A child starts a toy robot by pressing this button, which passes a finger's push on to a small switch on a circuit board. Measured from the board's front, the switch is 5 mm high with a 6 mm square body, and clicks at 1.6 N after 0.25 mm; the face panel before it lies between 7.4 and 9.2 mm, curved to a radius of about 110 mm about an upright axis. Its window reaches from 3.8 mm below the switch's axis to 4.2 mm above, and is 10 mm wide at the bottom, 13.6 mm just below the axis and 15.1 mm at the top; the button goes in from behind, must not fall out, and must spare the switch when pushed with 30 N.

The switch needs 1.6 N but may get 30 N, so the button needs a stop of its own. It is a single ABS moulding that follows the window's outline with at least 0.15 mm of play a side, and stands 1.2 mm proud of the panel so that a finger finds it.

A 1 mm flange behind the panel keeps it in. The flange is curved like the panel and has 0.2 mm of play.

A 2.2 mm stem in the middle rests on the switch through a 1 mm pad of soft rubber (50 Shore A, about 15 N/mm), stuck to its end. Two legs beside the switch's body end 0.55 mm above the board. The click comes after about 0.35 mm, of which the pad gives 1.6 / 15 = 0.1 mm, and the legs land 0.2 mm later. The switch's own plunger stops before that, at 0.25 mm, so the parts must give 0.3 mm until the board shares the push. A hard stem down to the switch would give 30 × 3.8 / (2200 × 4) = 0.013 mm at 30 N and the front about 0.05 mm, so even legs that end 0.45 mm above the board, 0.2 mm past its click, wouldn't land and the switch would take it all. With the pad the switch gets 15 × 0.3 = 4.5 N when the legs land, or up to about 7 N as squeezed rubber stiffens; whether this spares the switch is to be tested. The pad must stay stuck: without it the legs land before the stem reaches the switch. All 30 N on two tips of 2.5 mm² would be 6 MPa.

The cap is cored from behind to walls of about 1.2 mm and a front of about 1.6 mm, so the visible face sinks less. The stem is 2.3 mm thick at its root and the legs are 1.6 mm, where about 1 mm would leave no mark, so they cause shallow sinks. The mould's front is finely textured to hide them. It is gated at the flange, which the panel hides.

CAD program (CadQuery, mm):

```python
"""Button, in the face's coordinates: x across, y up and z forward from the crest of the robot's curved nose, 0.8 mm before the panel.
The board's front is at z = -10, and the switch's axis at x = 0, y = 17.2."""

import math
import cadquery as cq

DRAFT = 1
CORE_DRAFT = 0.7  # on ribs, posts and bores
NOSE_R = 110
FACE_SUNK, FACE_T = 0.8, 1.8
BUTTON, BUTTON_PROUD, BUTTON_Y = [(-7.3, 21.2), (-6.6, 17), (-4.9, 13.6), (4.9, 13.6), (6.6, 17), (7.3, 21.2)], 1.2, 17.2
SWITCH_H, SWITCH_TRAVEL = 5, 0.25  # tactile switch 6 x 6 x 5
BUTTON_PLAY, OVERTRAVEL = 0.2, 0.2  # behind the face, and past the click until the cap's legs land on the board
BUTTON_LEG = (3.7, 5.7, 1.6)  # from and to, beside the switch, and thickness
PAD_T, PAD_GIVE = 1, 0.1  # soft rubber stuck to the stem's end, and what it gives before the click
BOARD_Z = -10


def inset(points, by):
    """A closed outline moved inward."""
    turn = math.copysign(1, sum(a[0] * b[1] - a[1] * b[0] for a, b in zip(points, points[1:] + points[:1])))
    out = []
    for a, b, c in zip(points[-1:] + points[:-1], points, points[1:] + points[:1]):
        m, n = (cq.Vector(p[1] - q[1], q[0] - p[0]).normalized() * turn for p, q in ((a, b), (b, c)))
        out.append((cq.Vector(b) + (m + n) * (by / (1 + m.dot(n)))).toTuple()[:2])
    return out


def rise(height, angle):
    return abs(height) * math.tan(math.radians(angle))


def drafted(points, z0, z1, draft=DRAFT):
    """An outline at z0, drawn to z1 with draft."""
    return (
        cq.Workplane("XY", origin=(0, 0, z0))
        .polyline(points).close()
        .workplane(offset=z1 - z0)
        .polyline(inset(points, rise(z1 - z0, draft))).close()
        .loft(ruled=True)
    )


def post(at, d, root, tip, draft=CORE_DRAFT):
    """A round post; d is at its tip."""
    return (
        cq.Workplane("XZ", origin=(*at, 0))
        .polyline([(0, root), (d / 2 + rise(tip - root, draft), root), (d / 2, tip), (0, tip)]).close()
        .revolve(360, (0, 0, 0), (0, 1, 0))
    )


def rectangle(x0, x1, y0, y1):
    return [(x0, y0), (x1, y0), (x1, y1), (x0, y1)]


def nose_barrel(behind):
    """All that lies behind the nose's curve, in the face's coordinates."""
    return cq.Workplane("XZ", origin=(0, 0, -NOSE_R)).circle(NOSE_R - behind).extrude(65, both=True)


FACE_BACK = FACE_SUNK + FACE_T


def curved_plate(points, front, back):
    """An outline cut from the nose's curve, between two depths."""
    return (
        cq.Workplane("XY", origin=(0, 0, 4))
        .polyline(points).close()
        .extrude(-16)
        .intersect(nose_barrel(front))
        .cut(nose_barrel(back))
    )


BUTTON_STEM, BUTTON_BACK = BOARD_Z + SWITCH_H + PAD_T, FACE_BACK + BUTTON_PLAY + 1

button = (
    drafted(inset(BUTTON, -0.05), -4.4, 1)
    .intersect(nose_barrel(FACE_SUNK - BUTTON_PROUD))  # the front, finely textured in the mould to hide sinks
    .union(curved_plate(inset(BUTTON, -1), FACE_BACK + BUTTON_PLAY, BUTTON_BACK + 0.4))
    .cut(nose_barrel(BUTTON_BACK))
    .cut(drafted(inset(BUTTON, 1.2), -4.6, -1.2))  # cored from behind
    .union(post((0, BUTTON_Y), 2.2, -1.2, BUTTON_STEM))
)
near, far, thick = BUTTON_LEG
for side in (-1, 1):
    leg = rectangle(side * near, side * far, BUTTON_Y - thick / 2, BUTTON_Y + thick / 2)
    button = button.union(drafted(leg, -1, BOARD_Z + SWITCH_TRAVEL + PAD_GIVE + OVERTRAVEL, CORE_DRAFT))

result = button
```
